We need a ring that fingers turn to move an eyepiece 7.2 mm in less than one turn.

It runs on a 23.94 mm barrel. From the barrel's shoulder (z = 0, 27.6 mm across) to the end ring's thrust face is 25.95 mm. A wave washer, 26.6 × 28.8 mm, sits against that face and must be held at a height of 0.75 mm.

Two opposed pins, 2.35 mm in diameter, stand out of the barrel to a radius of 12.97 mm. They are at z = 16.5 in mid-travel, are kept from turning, and are already in place when the ring goes on. A rubber sleeve, 17 mm long with a 29 mm free bore, has to stay on the outside.

The eyepiece must not drift when released. Users may force the ring against the end of travel with 0.1 N m. The whole product is short of mass. Build rate: 6,000 a year.

The pins move only lengthwise, so helical tracks inside the ring drive them. A lead of 10 mm gives 360 × 7.2/10 = 259° for the full stroke. At a mean track diameter of 25.2 mm the slope is only about 7°, which with grease and the washer's drag resists drift.

There are two tracks, one for each pin, 2.5 mm wide and cut to 26.4 mm diameter. They run out at both ends, so the ring can be wound over the fitted pins. The 24 mm bore has 0.8 mm chamfers.

The ring is turned from 6061-T6 and anodised; brass would weigh about three times as much. It is 25.7 mm long, leaving 0.25 mm of end play. A recess of 29 × 0.5 mm makes up the washer's 0.75 mm.

Outside, a 29.6 mm seat stretches the sleeve between 31 mm shoulders. The wall over the tracks is 1.6 mm there.

The model, in CadQuery:

```python
"""Dioptre ring."""

import cadquery as cq

EDGE = 0.2
FRONT = -25.6
NECK_L = 3.6
JOURNAL_D = 24
RING_D, RING_L, RING_CHAMFER, RING_AT = 31, 25.7, 0.5, NECK_L - FRONT
GRIP_L = 17
GRIP_START = 6.8
GRIP_SEAT_D = 29.6
LEAD, TRACK_W, TRACK_D, TRACK_CHAMFER = 10, 2.5, 26.4, 0.8  # two-start helical groove, greased
DRAG_SEAT_D = 29
DRAG_DEPTH = 0.5
PIN_AT = 45.7

track = (
    cq.Workplane("XZ")
    .center(TRACK_D / 2 - 1, 0)
    .rect(2, TRACK_W)
    .sweep(cq.Wire.makeHelix(LEAD, LEAD, TRACK_D / 2), isFrenet=True)
)

ring = (
    cq.Workplane("XY")
    .circle(RING_D / 2)
    .extrude(GRIP_START)
    .union(cq.Workplane("XY").circle(GRIP_SEAT_D / 2).extrude(RING_L))
    .faces(">Z")
    .workplane()
    .circle(RING_D / 2)
    .extrude(-(RING_L - GRIP_START - GRIP_L))
    .faces(">Z")
    .workplane()
    .cboreHole(JOURNAL_D, DRAG_SEAT_D, DRAG_DEPTH)
)
ring = ring.faces("<Z").edges(cq.selectors.RadiusNthSelector(-1)).chamfer(RING_CHAMFER)
ring = ring.faces(">Z").edges(cq.selectors.RadiusNthSelector(-1)).chamfer(EDGE)
ring = ring.faces("<Z").edges(cq.selectors.RadiusNthSelector(0)).chamfer(TRACK_CHAMFER)
ring = (
    ring.faces("|Z")
    .faces(">Z[-2]")
    .edges(cq.selectors.RadiusNthSelector(0))
    .chamfer(TRACK_CHAMFER)
)
for k in range(-5, 2):
    ring = ring.cut(track.translate((0, 0, PIN_AT - RING_AT + k * LEAD / 2)))

result = ring
```
